- A toy car's nose, side uprights and rear cross beam all meet at this piece, and a core of blocks sits inside it.
- Datum: its centre; x runs rearward, y sideways, z up.
- Pins along x: front and rear, at y = ±10 mm. Pins along y: both sides, at x = -20 and 0 mm; those at 0 go on into the core.
- The core reaches y = ±14.9 mm and lies between x = -24.9 and 14.9 mm.
- Neighbours leave 70.2 x 50.2 x 10.2 mm outside.
- Pins: 5.9 mm shank, collar 7.4 mm sunk 1 mm at the outer face (at the rear a 6.6 mm bead instead), lips 6.7 mm across that open in the last 1 mm.
- Other models need both upright and sideways holes on a 10 mm grid.
- Load: the 0.38 kg car, reckoned as 0.5 kg, is lifted by the nose, about 300 N mm of bending at the centre.
- 30,000 a year, hand assembled.

The frame fills its room with 0.2 mm to each neighbour: 69.8 x 49.8 x 9.8 mm. Its window is 50.2 x 30.2 mm and clears the core by 0.2 mm at the front and at both sides.

On the long bars, side holes alternate with upright ones, so they never cross. That gives twelve side holes and eight upright ones.

It is injection moulded in ABS, with a slide on each of the four sides. A slide cannot form a counterbore on the inner face, so the side holes are cored from outside. Channels 1 mm deep in the window wall give the pins' lips room to open; the mould's main halves form them.

Pockets round the side holes and in the end faces thin the bars, which would otherwise sink. In the two end bars they do not yet do enough. The end pockets are only 4.1 mm deep, and lumps about 5 mm thick remain behind them and between each corner hole and the side hole next to it; these will sink. Before the mould is made, the end pockets must go 7.2 mm deep, which leaves 1.6 mm behind the channels. Each corner lump needs a pocket from above and below, 6.2 mm wide, from the 9.6 mm ring round the corner hole to 5.8 mm off its axis, with a 1.6 mm web between the two.

The weakest section passes through the upright holes. Two bars of about 45 mm³ take 300 N mm at roughly 3 MPa.

CAD program (CadQuery, mm):

```python
"""Frame."""

import math
import cadquery as cq

PITCH = 10
BEAM = 9.8  # height and width of a beam
HALF = BEAM / 2
DRAFT = 1
BORE_DRAFT = 0.6
HOLE = 6  # at its waist
RECESS, RECESS_DEEP = 7.6, 1  # counterbore for a pin's collar or lips
RING = 9.6  # wall round a hole
POCKET, POCKET_NECK, POCKET_R, WEB = 7.6, 3.4, 0.4, 1.6  # coring between two holes
TUBE, TUBE_POCKET = 8.2, 5.6  # the coring round the frame's side holes
SIDES = (-1, 1)


def slope(length, angle=DRAFT):
    """How far a drafted wall leans over a length."""
    return length * math.tan(math.radians(angle))


def centred(wide, long, radius=0):
    section = cq.Sketch().rect(wide, long)
    return section.vertices().fillet(radius).reset() if radius else section


def flared(wide, long, radius=0):
    """An opening that has its size at z = 0 and widens both ways."""
    lean = slope(BEAM)
    section = centred(wide + 2 * lean, long + 2 * lean, radius + lean if radius else 0)
    return (
        cq.Workplane("XY", origin=(0, 0, -BEAM))
        .placeSketch(section)
        .extrude(BEAM, taper=DRAFT)
        .mirror("XY", union=True)
    )


def bore(waist):
    """A hole that widens from z = waist up to its counterbore in the face z = HALF."""
    floor = HALF - RECESS_DEEP
    return (
        cq.Workplane("XZ")
        .polyline([
            (0, waist),
            (HOLE / 2, waist),
            (HOLE / 2 + slope(floor - waist, BORE_DRAFT), floor),
            (RECESS / 2, floor),
            (RECESS / 2 + slope(2 * RECESS_DEEP), HALF + RECESS_DEEP),
            (0, HALF + RECESS_DEEP),
        ])
        .close()
        .revolve(360, (0, 0, 0), (0, 1, 0))
    )


def between_rings(reach, low, high):
    """The section between the rings at x = -reach and x = reach, from y = low to y = high."""
    def edge(y):
        return reach - math.sqrt((RING / 2) ** 2 - y ** 2)

    middle = (low + high) / 2
    a, b, c = [(edge(y), y) for y in (low, middle, high)]
    d, e, f = [(-edge(y), y) for y in (high, middle, low)]
    return (
        cq.Sketch()
        .segment(f, a)
        .arc(a, b, c)
        .segment(c, d)
        .arc(d, e, f)
        .assemble()
        .vertices()
        .fillet(POCKET_R)
        .reset()
    )


def grid(tool, dx, dy, nx, ny):
    return cq.Workplane("XY").rarray(dx, dy, nx, ny).eachpoint(lambda at: tool.val().moved(at))


FRAME_HOLES = ([cq.Plane((x * PITCH, 2 * s * PITCH, 0), (1, 0, 0), (0, s, 0)) for x in (-2, 0, 2) for s in SIDES]
               + [cq.Plane((3 * s * PITCH, y * PITCH, 0), (0, 1, 0), (s, 0, 0)) for y in (-1, 0, 1) for s in SIDES])

# A through hole with both counterbores
pin_hole = bore(0).mirror("XY", union=True)

# A side hole of the frame, cored from the outside alone
frame_hole = bore(-HALF)

# The coring on the +y side between two holes, from the face z = 0 upward
pocket = (
    cq.Workplane("XY", origin=(0, 0, -0.1))
    .placeSketch(between_rings(PITCH / 2, POCKET_NECK / 2, POCKET / 2))
    .extrude(HALF - WEB / 2 + 0.1, taper=DRAFT)
)

coring = (
    cq.Workplane("XY", origin=(0, 0, -HALF - 0.1))
    .placeSketch(between_rings(PITCH, -TUBE_POCKET / 2, TUBE_POCKET / 2))
    .extrude(HALF + 0.1 - WEB, taper=DRAFT)
    .mirror("XY", union=True)
    .cut(cq.Workplane("XZ").cylinder(PITCH, TUBE / 2))
)

# a channel inside each side hole takes the pin's lips
long_channel = flared(RECESS, 2 * RECESS_DEEP)
short_channel = flared(2 * RECESS_DEEP, RECESS)

frame = (
    cq.Workplane("XY")
    .placeSketch(centred(6 * PITCH + BEAM, 4 * PITCH + BEAM, HALF))
    .extrude(HALF, both=True, taper=DRAFT)
    .cut(flared(6 * PITCH - BEAM, 4 * PITCH - BEAM, 1))
    .cut(grid(long_channel, 2 * PITCH, 4 * PITCH - BEAM, 3, 2))
    .cut(grid(short_channel, 6 * PITCH - BEAM, PITCH, 2, 3))
    .cut(grid(pin_hole, 2 * PITCH, 4 * PITCH, 4, 2))
    .cut(grid(coring, 2 * PITCH, 4 * PITCH, 3, 2))
)
for plane in FRAME_HOLES:
    frame = frame.cut(cq.Workplane(obj=frame_hole.val().moved(plane.location)))
for s in SIDES:
    for y in (-0.5, 0.5):
        for way in SIDES:
            plane = cq.Plane((s * (3 * PITCH + HALF), y * PITCH, 0), (0, way, 0), (-s, 0, 0))
            frame = frame.cut(cq.Workplane(obj=pocket.val().moved(plane.location)))

result = frame
```
